- Carries the pivots of a chain tensioner on the upright of a driven wheel.
- Datum: the axis of the upright, a vertical steel tube 68 mm in diameter.
- The pivots sit in an upright tab, 10 mm thick and 70 mm long, which stands on this part. The tab lies 95.5 to 105.5 mm outboard of the datum and 64 to 134 mm ahead of it, parallel to the wheel.
- The tab's foot is 237 mm above the wheel's axis. A brake and sprocket fill the space up to 102 mm above that axis, and a spring cup begins at 307 mm.
- Load: the tensioner's two rollers push with up to 0.2 kN each. Allow 0.5 kN down on the tab for a boot or a vine post.
- One left and one right per machine; 6 a year in all.

The tensioner's own forces are small, so the knock decides. I make the arm from one flat S235 plate, 8 mm thick, laser-cut with a ring that slips over the upright and is welded round it. The ring is 92 mm outside with a 68.3 mm hole.

From the ring the plate runs diagonally outward and forward. It is about 69 mm wide at the ring and 78 mm at the tab, which gives the tab's foot 4 mm to spare at each end for its weld. With 0.5 kN on the tab, some 107 mm from the upright's surface, the plate bends by 54 N m. On 69 × 8 mm that is about 73 MPa.

A flat plate has no hand: turned over, the same piece fits the other side, so one cutting file serves both. It lies well clear of the sprocket below and the spring cup above.

The model, in OpenSCAD:

```openscad
// Idler arm. A band round the strut, and an arm that reaches out and forward to the tab.

$fn = 96;
eps = 0.01;

TRACK = 1800;  // front wheels, at the widest
WHEELBASE = 2850;
PLATE = 8;  // clamp plates, fork plates, sprockets
BEAM_W = 50;
LEG_W = 100;
FRONT_X = TRACK / 2;  // the front legs stand outside the side beams
SIDE_X = FRONT_X - (LEG_W + BEAM_W) / 2;
REAR_X = SIDE_X - (LEG_W + BEAM_W) / 2;  // the rear legs stand inside them
WELD_GAP = 0.3;  // a hole in plate over what is welded into it
REAR_TYRE_D = 590;
REAR_AXLE_Z = REAR_TYRE_D / 2;
STRUT_D = 68;
IDLER_X = 870;
SCISSOR_AT = 300;
SCISSOR_GAP = 18;
PIVOT_L = 15;
TAB_X = IDLER_X + 0.5 - PIVOT_L;
IDLER_RING = 92;
SHAFT_Y = 2360;
SHAFT_Z = 1700;
CHAIN = [SHAFT_Y - WHEELBASE, SHAFT_Z - REAR_AXLE_Z];
CHAIN_UP = CHAIN / norm(CHAIN);  // in (y, z)
CHAIN_BACK = [CHAIN_UP[1], -CHAIN_UP[0]];

// front and rear run
function pivot(run) =
    [WHEELBASE, REAR_AXLE_Z] + CHAIN_UP * SCISSOR_AT + CHAIN_BACK * (run * SCISSOR_GAP);

TAB_FROM = pivot(-1)[0] - SCISSOR_GAP;
TAB_TO = pivot(1)[0] + SCISSOR_GAP;

out = TAB_X - REAR_X;
front = TAB_FROM - WHEELBASE - 4;
rear = TAB_TO - WHEELBASE + 4;

module arm() {
    difference() {
        linear_extrude(height = PLATE, center = true)
            union() {
                circle(d = IDLER_RING);
                polygon([
                    [-30, -25],
                    [out - 4 * PLATE, front],
                    [out, front],
                    [out, rear],
                    [40, 0]
                ]);
            }
        cylinder(d = STRUT_D + WELD_GAP, h = PLATE + 2 * eps, center = true);
    }
}

arm();
```
